A vacuum furnace head stands clear of its cool flange on four supports. You design the support; yearly need 240.

- Datum: the flange's surface inside a steel foot. The foot has a 6.1 mm bore, is 28 mm high and has an M4 set screw from the side at 22 mm.
- The head's plate, 2 mm thick, has its underside at 132.7 mm and a 4.3 mm hole for each support. A washer of 0.8 mm and an M4 nut of 3.2 mm go on top.
- The head weighs 1.7 kg; its centre lies 70 mm beyond the plate. The axis tilts up to 40 degrees from vertical.
- The plate reaches 800 °C in use, and the foot stays cool.
- The head must come off, and must not slip out if a screw slackens.

At 800 °C stainless steel would be weak, so the rod is molybdenum, turned from bar.

The body is 6 mm across. At 40 degrees each rod takes a quarter of 10.7 N, about 175 mm from the foot's mouth: 470 N·mm, or 22 MPa. A thicker rod would lead more heat into the flange.

The top steps down to an M4 stud, 7.5 mm long. The plate sits on the step, which fixes its height, and 1.5 mm of stud stands out beyond the nut.

A groove 4 mm wide, with a 5 mm root, lies 22 mm from the lower end. The set screw enters it, so a slack screw still holds the rod in its foot. The groove lies inside the foot; even if it took the whole 470 N·mm, its stress would be 38 MPa. Both ends are chamfered by 0.5 mm to enter foot and nut easily.

The model, in CadQuery:

```python
"""Support rod. z = 0 is the step under the plate, and the stud points to +z; the brief's datum, on which the rod
stands, is at z = -132.7. PLATE_Z (the plate's upper side) and FOOT_Z (the datum) count from the flange's
sealing face, 3.2 mm above the datum.
"""

import cadquery as cq

FLOOR = 1.2
EDGE = 0.5
ROD_D, ROD_STUD, STUD_L, ROD_GROOVE_D = 6, 4, 7.5, 5
FOOT_D = 15
FOOT_SEAT = 2
FOOT_THREAD = 4
FOOT_SCREW_Z = 22
PLATE_Z = 131.5
PLATE_T = 2
FOOT_Z = -FLOOR - FOOT_SEAT
ROD_L = PLATE_Z - PLATE_T - FOOT_Z


def groove(root_d, d, z, width):
    return cq.Workplane("XY", origin=(0, 0, z - width / 2)).circle(d / 2).circle(root_d / 2).extrude(width)


stud = cq.Workplane("XY").circle(ROD_STUD / 2).extrude(STUD_L)

rod = (
    cq.Workplane("XY")
    .circle(ROD_D / 2)
    .extrude(-ROD_L)
    .union(stud)
    .faces("<Z or >Z")
    .edges()
    .chamfer(EDGE)
    .cut(groove(ROD_GROOVE_D, FOOT_D, FOOT_SCREW_Z - ROD_L, FOOT_THREAD))  # the set screw holds here even when slack
)

result = rod
```
